Two belt drives in each welding robot, 600 a year, need a mount on which a 60 mm servo motor can be shifted at least 2 mm either way to tension its toothed belt. The motor has a 50 mm pilot, 3 mm high, and four M4 screws on a 70 mm circle at 45°, which come from its own side and reach 5 mm past its flange; measured from the shaft, the casting offers M4 threads at (±16, ±36.5) mm, x along the belt, beside an opening 63 mm wide. The mount lies in a recess 71 mm along the belt and 88 mm across, with 10 mm corners, and carries a peak belt pull of 120 N plus the belt's tension.

Sliding the whole motor saves a tensioning roller, and a flat plate with slots is enough for that. I laser-cut it from 4.76 mm S235, tap it and zinc plate it.

The plate is 64 × 85 mm. Across the belt it rests on 11 mm of casting on each side of the 63 mm opening. Along the belt it leaves 3.5 mm at each end, which is more than its travel. Four slots of 8.8 × 4.8 mm let it move 2.4 mm either way on its M4 screws.

A 50.4 mm hole centres the motor's pilot, and the plate is thicker than the pilot is high, so the pilot doesn't stand proud. The motor's screws come from behind, so their four holes are tapped in the plate. Its thickness gives nearly seven turns of M4 thread, ample for 120 N, and no nuts have to be held inside the casting.

The part in FreeCAD (millimetres):

```python
"""Large motor plate."""

import math

import FreeCAD as App
import Part
from FreeCAD import Vector

THICK_SHEET = 4.76


def circle(pcd, count, start=0):
    """Evenly spaced spots on a pitch circle."""
    return [polar(pcd / 2, start + 360 * k / count) for k in range(count)]


def polar(r, angle):
    return (r * math.cos(math.radians(angle)), r * math.sin(math.radians(angle)))


def grid(first, second):
    return [(a, b) for a in first for b in second]


M60 = {"pilot": 50, "m": 4, "pcd": 70}
PLATE60_SLOTS = grid((-16, 16), (-36.5, 36.5))


def holes(d, start, end, spots=((0, 0),)):
    return [Part.makeCylinder(d / 2, end - start, Vector(x, y, start)) for x, y in spots]


def slot(length, width, spot):
    """A round-ended slot along x, through the sheet."""
    x, y = spot
    r = width / 2
    run = length / 2 - r
    a, b = Vector(x - run, y - r, 0), Vector(x + run, y - r, 0)
    c, d = Vector(x + run, y + r, 0), Vector(x - run, y + r, 0)
    wire = Part.Wire([
        Part.LineSegment(a, b).toShape(),
        Part.Arc(b, Vector(x + length / 2, y, 0), c).toShape(),
        Part.LineSegment(c, d).toShape(),
        Part.Arc(d, Vector(x - length / 2, y, 0), a).toShape(),
    ])
    return Part.Face(wire).extrude(Vector(0, 0, THICK_SHEET))


motor = M60
slots = PLATE60_SLOTS

plate = Part.makeBox(64, 85, THICK_SHEET, Vector(-32, -42.5, 0))
corners = [e for e in plate.Edges if e.BoundBox.ZLength > THICK_SHEET / 2]
plate = plate.makeFillet(9, corners)

cuts = holes(motor["pilot"] + 0.4, 0, THICK_SHEET)
cuts += holes(motor["m"], 0, THICK_SHEET, circle(motor["pcd"], 4, 45))
cuts += [slot(8.8, 4.8, spot) for spot in slots]
for tool in cuts:
    plate = plate.cut(tool)

result = plate.removeSplitter()
Part.show(result)
```
